- Insulates the winding from the steel in one stator slot of a 400 V class motor.
- The slot, measured from the motor's axis: 5.4 mm wide at 14.2 mm, widening evenly to 10.5 mm at 21.2 mm, with outer corners of R0.6. Its mouth, at 14.2 mm, is 2 mm wide and must stay open for the wire.
- The steel stack is 28 mm long. Moulded insulators at both ends continue its flanks for 4.2 mm.
- At least 4 mm of surface path is wanted between wire and steel at the ends.
- Coils are wound against it. A wedge, 4.5 mm wide and 0.5 mm thick, then closes the mouth from inside, and all is potted. The winding runs near 130 °C.
- 13,500 a year.

The liner takes room from copper, so it should be thin: 0.25 mm of NMN, a laminate of aramid paper and polyester film, cut on a steel-rule die and folded. A moulded liner could hardly be made so thin over this length.

It is 36 mm long and stands 4 mm out at each end. With its own thickness that makes a path of 4.25 mm from wire to steel.

The fold follows floor and flanks, with R0.6 bends to suit the corners. Two lips turn in along the mouth and stop 2.2 mm apart, so they cover the steel to within 0.1 mm of the mouth and don't catch the wire. The wedge lies on them and laps each by 1.15 mm. With the lip's thickness, the path there from wire to steel is only about 1.4 mm, so at the mouth the insulation rests on the potting too.

The listed PET only stands for this laminate. Plain PET film is usually rated for 130 °C, and the winding runs there; NMN is class F, for 155 °C.

The model, in CadQuery:

```python
"""Slot liner."""

from math import cos, radians, tan
import cadquery as cq

SHEET_T, SHEETS = 0.5, 56
STACK_L = SHEET_T * SHEETS
SLOTS = 9
SLOT_ANGLE = 180 / SLOTS  # from a tooth to the middle of its slot
TOOTH_W, SLOT_IN, SLOT_OUT, SLOT_R, SLOT_MOUTH = 4.6, 14.2, 21.2, 0.6, 2
LINER_T, LINER_OUT = 0.25, 4  # the liners stand out of the stack by the creepage distance for 400 V
LINER_L = STACK_L + 2 * LINER_OUT
LIP_GAP = SLOT_MOUTH + 0.2  # between the liner's lips


def slot_half_width(s):
    """Half the slot's width at s from the axis, between teeth with parallel flanks."""
    return s * tan(radians(SLOT_ANGLE)) - TOOTH_W / 2 / cos(radians(SLOT_ANGLE))


LINER_HALF = [(SLOT_IN, slot_half_width(SLOT_IN)), (SLOT_OUT, slot_half_width(SLOT_OUT))]  # leg and floor

lip_gap = cq.Workplane("XY").center(SLOT_IN, 0).rect(4 * LINER_T, LIP_GAP).extrude(LINER_L)

liner = (
    cq.Workplane("XY")
    .polyline([(s, -w) for s, w in LINER_HALF] + LINER_HALF[::-1])
    .close()
    .extrude(LINER_L)
    .edges("|Z")
    .fillet(SLOT_R)
    .faces("<Z or >Z")
    .shell(-LINER_T)
    .cut(lip_gap)
)

result = liner
```
